- Lower half of a slide-in drone battery's case; 50,000 a year.
- Datum: x from the centreline, y aft, z up from the ground.
- Bay: floor z 13.2, front stop y −32.2; side rails, up to z 19, at x ±17.52 in front, opening to ±18.9 behind y 43. The pack may reach y 57.
- The upper half joins at z 23.7.
- Inside: two stacked cells, 32 × 70 × 8.4 mm, y −25 to 45, the lower one from z 16.2, on a guard film at z 15.9 and foam below. Their tabs lie at x ±5 to ±11 and run forward to an upright 0.8 mm board at y −27.2.
- On the board: a power plug 12 × 5.5 mm at x 0, z 21.7, and a USB socket 7.5 × 2.8 mm at x 11, z 23.7.
- A latch plate 1.1 mm thick lies in the floor: button 17 mm wide, y 40 to 53.2, tongue forward to 36.4. It lifts 1.3 mm and must never touch a cell. Its ears rest on the floor's inside and reach out to x ±9.9.
- The board takes every push and pull of the plugs.

Cells fill nearly all the height, so walls must be thin: 1.1 mm of moulded ABS, parted at the joint. The case is 35 mm wide in front and 36.6 mm behind y 43, where the rails open.

The plugs' forces go into a slot for the board. Four ribs stand ahead of it and a partition of about 1 mm behind, none more than 0.12 mm away. Notches in the partition pass the lower cell's tabs. The front wall has half-windows for both plugs, with 3° faces where the mould shuts.

The floor is cut to the latch's outline with 0.2 mm all round, narrower than the ears, so the latch cannot fall out. A raised rim round three sides of that opening ends at z 15.9 and carries the guard film. The latch plate rises only to z 15.7, so 0.2 mm remains.

Two bosses near the tail carry 1.5 mm pins, 2 mm high, that locate the upper half before the seam is welded.

The model, in CadQuery:

```python
"""Battery base."""

from math import radians, tan
import cadquery as cq

WALL, DRAFT, PLAY, LEAD_IN = 1.2, 1, 0.2, 0.3
SHUT_OFF = 3  # the lean of a window's edge where one half of the mould shuts on the other
ROOT_R = WALL / 4
SIDES = (1, -1)  # left, right
FLOOR = 12
PACK_HALF = 17.5
PACK_FRONT = -32
PACK_BACK = 56
PACK_LOW = FLOOR + WALL + 0.1
PACK_WALL = 1.1
PACK_MID, CAP_HALF, CAP_FRONT, PACK_FLOOR = 23.7, 18.3, 43, PACK_LOW + PACK_WALL
HOOK = (36.4, 39.5)
HOOK_HALF = (2, 3.6)
THUMB = (40, 53.2)
THUMB_HALF = 8.5
LABEL, LABEL_Y, PANEL, PANEL_DIP = (19, 46), -2, [(9.7, 30.2), (13.4, CAP_FRONT)], 24.5
CELL = (32, 70, 8.4)
CELL_FRONT = -25
PAD_T = 1.5
GUARD_T = 0.3
CELL_LOW, CELL_BACK, TAB_X, PACK_BOARD = PACK_FLOOR + PAD_T + GUARD_T, CELL_FRONT + CELL[1], (5, 11), (-27.2, -26.4)
PACK_PINS = [(s * 13.6, 50) for s in SIDES]
CONTACT_Z = PACK_MID - 2  # below the middle, so that a pack put in upside down misses the contact blades of the drone's socket


def lean(height, angle=DRAFT):
    return abs(height) * tan(radians(angle))


def peg(x, y, d, root, tip, draft=0.6):
    """A boss along z: d across at its tip, wider toward its root."""
    high = tip - root
    return cq.Workplane(obj=cq.Solid.makeCone(d / 2 + lean(high, draft), d / 2, high, cq.Vector(x, y, root)))


def spigot(x, y, d, root, tip):
    """A straight pin with a lead-in at its tip."""
    return cq.Workplane(origin=(x, y, root)).circle(d / 2).extrude(tip - root).faces(">Z").edges().chamfer(LEAD_IN)


def rib(x0, x1, y0, y1, root, tip, draft=DRAFT):
    """A drafted block with these sizes at its tip."""
    wide, deep, g = abs(x1 - x0), abs(y1 - y0), lean(tip - root, draft)
    return (
        cq.Workplane(origin=((x0 + x1) / 2, (y0 + y1) / 2, root))
        .rect(wide + 2 * g, deep + 2 * g)
        .workplane(offset=tip - root)
        .rect(wide, deep)
        .loft(ruled=True)
    )


def oblong(half, y0, y1, r):
    return cq.Sketch().push([(0, (y0 + y1) / 2)]).rect(2 * half, y1 - y0).reset().vertices().fillet(r).reset()


def rooted(upright, z, r=ROOT_R):
    """A rib or a boss with a radius all round where it leaves a level wall at that height."""
    wall = cq.Workplane(origin=(0, 0, z - WALL)).box(400, 400, WALL, centered=(True, True, False))
    both = wall.union(upright)
    return both.edges().filter(lambda e: e.Length() < 200 and abs(e.Center().z - z) < 0.01).fillet(r).cut(wall)


def both_sides(half):
    return [*half, *[(-x, v) for x, v in reversed(half) if x]]


def pack_half(inset=0):
    """The lower half of the case, from its seam to its underside."""
    parts = []
    g = lean(PACK_LOW - PACK_MID)
    for half, front in ((PACK_HALF, PACK_FRONT), (CAP_HALF, CAP_FRONT)):
        seam, end = [
            oblong(half - i, front + i, PACK_BACK - i, 2.6 - i) for i in (inset, inset + g)
        ]
        shape = (
            cq.Workplane(origin=(0, 0, PACK_MID))
            .placeSketch(seam, end.moved(cq.Location(cq.Vector(0, 0, PACK_LOW + inset - PACK_MID))))
            .loft(ruled=True)
        )
        parts.append(shape.faces("<Z").edges().fillet(2.2 - inset))
    return parts[0].union(parts[1])


case = pack_half()

# The hollows ahead of and behind the partition between the cells and their board
front, rear = PACK_BOARD[1] + 0.12, CELL_FRONT - 0.3
rooms = pack_half(PACK_WALL).cut(rib(-PACK_HALF, PACK_HALF, front, rear, PACK_LOW, PACK_MID, 0.55))


def at_partition(edge):
    at = edge.Center()
    return front - PLAY < at.y < rear + PLAY and abs(at.z - PACK_MID) > PLAY


for room in rooms.solids().vals():
    case = case.cut(cq.Workplane(obj=room).edges().filter(at_partition).fillet(ROOT_R))

# Windows for the power plug and the USB socket
for x, z, w, h in ((0, CONTACT_Z, 6.15, 2.9), (11, PACK_MID, 3.9, 1.55)):
    case = case.cut(rib(x - w, x + w, PACK_FRONT - 1, PACK_FRONT + 2, PACK_MID + 1, z - h, SHUT_OFF))

# The thumb's button, with the hook's tongue ahead of it
button = (
    cq.Workplane(origin=(0, 0, PACK_LOW))
    .placeSketch(oblong(THUMB_HALF + PLAY, THUMB[0] - PLAY, THUMB[1] + PLAY, 2.5 + PLAY))
    .extrude(PACK_WALL)
)
tongue = (
    cq.Workplane(origin=(0, 0, PACK_LOW))
    .polyline(both_sides([(HOOK_HALF[0] + PLAY, HOOK[0] - PLAY), (HOOK_HALF[1] + PLAY, HOOK[1]), (HOOK_HALF[1] + PLAY, THUMB[0] + 1)]))
    .close()
    .extrude(PACK_WALL)
)
case = case.cut(button.union(tongue))

# the label's field, and the dip round the latch's flared panel
label = (
    cq.Workplane(origin=(0, 0, PACK_LOW))
    .placeSketch(oblong(LABEL[0] / 2, LABEL_Y - LABEL[1] / 2, LABEL_Y + LABEL[1] / 2, 1))
    .extrude(0.18)
)
panel = cq.Workplane(origin=(0, 0, PACK_LOW)).polyline(both_sides(PANEL)).close().extrude(0.18)
dip = (
    cq.Workplane(origin=(0, 0, PACK_LOW))
    .polyline(both_sides([(PANEL[0][0] + 1, PANEL_DIP), (PANEL[1][0] + 1.3, HOOK[0]), (PANEL[1][0] + 1.3, CAP_FRONT)]))
    .close()
    .extrude(0.18)
    .cut(panel)
)
case = case.cut(label).cut(dip)

# Ways for the cells' tabs; beside them the partition stops short of the seam
case = case.cut(rib(-TAB_X[1] - 4, TAB_X[1] + 4, PACK_BOARD[0], CELL_FRONT + 1, PACK_MID - 0.1, PACK_MID + 0.1, 0))
for s in SIDES:
    case = case.cut(rib(s * (TAB_X[0] - 0.4), s * (TAB_X[1] + 0.4), PACK_BOARD[0], CELL_FRONT + 1, PACK_MID, CELL_LOW + CELL[2] / 2 - 2))

# Four ribs ahead of the board: they and the partition take the plugs' push and pull
within = pack_half(PACK_WALL / 2)
for x in (-12, -4, 4, 12):
    case = case.union(rib(x - 0.5, x + 0.5, PACK_FRONT, PACK_BOARD[0] - 0.12, PACK_LOW, PACK_LOW + 5).intersect(within))

# A rim that carries the cell guard over the latch, and the pins that locate the lid
outer, inner, low, top = THUMB_HALF + 1.7, THUMB_HALF + 0.7, PACK_LOW + 0.6, CELL_LOW - GUARD_T
rim = rib(-outer, outer, HOOK[0] - 2, CELL_BACK, low, top).cut(rib(-inner, inner, HOOK[0] - 1, CELL_BACK + 1, top, low))
case = case.union(rooted(rim, PACK_FLOOR))
for x, y in PACK_PINS:
    case = case.union(rooted(peg(x, y, 3.4, PACK_LOW + 0.6, PACK_MID), PACK_FLOOR))
    case = case.union(spigot(x, y, 1.5, PACK_MID, PACK_MID + 2))

result = case
```
